A folding ring of uprights has a pair of small gear sectors at one end of every upright. Each pair needs a shield on its outer side, and the same shield has to stop the ring's fold.

Take the upright's axis as x = 0 and the gear pivots as y = 0, with y running along the upright.

- Seat: a flat pad, x ±6, y −9 to 23. On one of the 32 uprights an arm, x ±8, crosses the pad from y = −9 to 3 and runs on outward to a mast.
- The gears reach x ±30 and y ±16; cover them at least from y = −12 up.
- Fully folded, neighbouring shields overlap. One side edge of each must meet the back of the next at x = 100, over at least 30 mm of height between y = 0 and 50. Either side may be the one that meets. On the next one's back the edge lands 58 mm from the middle, on the near side.
- The ring is folded by hand: allow 50 N at that edge.
- Vacuum, sunlight and shade.
- 32 a year.

One flat plate can do both jobs, so this is a 3 mm laser-cut blank of 6061-T6 with no bends, bonded to the pad.

It is symmetric and 200 mm wide, so either edge reaches x = 100. The side edges run straight from y = 5 to 55. After the 8 mm corner radii about 39.5 mm is left to meet the next plate.

The band across the gears runs from y = −12.5 to 55 without a break. It covers the teeth and carries the stop load to the pad: 50 N × 94 mm on a section of 67.5 × 3 mm gives 46 MPa, against a yield of about 275.

Over the arm a plain blank would have to sit 16 mm higher, and would miss two needs: it would meet the next plate over 26.5 mm instead of 30, from y = 23.5 to 50, and leave the gears open below y = 3.5. So that one blank has a notch in its lower edge, x ±10 and up to y = 3.5, with 1 mm inner corners. It straddles the arm at the same height as the rest, meets over the full 39.5 mm and covers the gears on both sides of the arm. Aluminium tape closes the gaps, 2 mm beside the arm and 3.5 mm under it. Above the notch 51.5 mm of band is left, which the stop load brings to 61 MPa.

The bond is the weaker link. With 50 N at one edge, and 50 N from the other neighbour on the back, 50 N × (100 + 58) mm = 7900 N mm pries at a pad 12 mm wide and 32 mm high. That is 10 MPa at the pad's edge, and 17 MPa on the one shield that has only 19.5 mm of pad. A toughened epoxy on etched aluminium holds about 30 MPa in tension.

The plate ends with the band, at y = 55, and weighs 107 g. A tapered tail along the upright, to y = 277.5, would serve neither job and add about 100 g, or 3.2 kg over the 32. Apart from the notch's, all corners have the same radius.

The model, in CadQuery, gives the plain blank; with OVER_ARM set to True it gives the notched one:

```python
"""Guard."""

import cadquery as cq

STRUT_D = 25
GUARD_W = 200
GUARD_H = 67.5
GUARD_T = 3
NOTCH_W, NOTCH_TOP = 20, 3.5
OVER_ARM = False  # True for the one blank that straddles the mast's arm


def both_sides(half):
    """An outline that is symmetric about the y axis."""
    return [*half, *((-x, y) for x, y in half[::-1])]


bottom, top = -STRUT_D / 2, GUARD_H - STRUT_D / 2
guard = (
    cq.Workplane("XY")
    .polyline(both_sides([(GUARD_W / 2 - 12, bottom), (GUARD_W / 2, 5), (GUARD_W / 2, top)]))
    .close()
    .extrude(GUARD_T)
    .edges("|Z")
    .fillet(8)
)
if OVER_ARM:
    notch = (
        cq.Workplane("XY")
        .center(0, bottom)
        .rect(NOTCH_W, 2 * (NOTCH_TOP - bottom))
        .extrude(GUARD_T)
        .edges("|Z")
        .fillet(1)
    )
    guard = guard.cut(notch)

result = guard
```
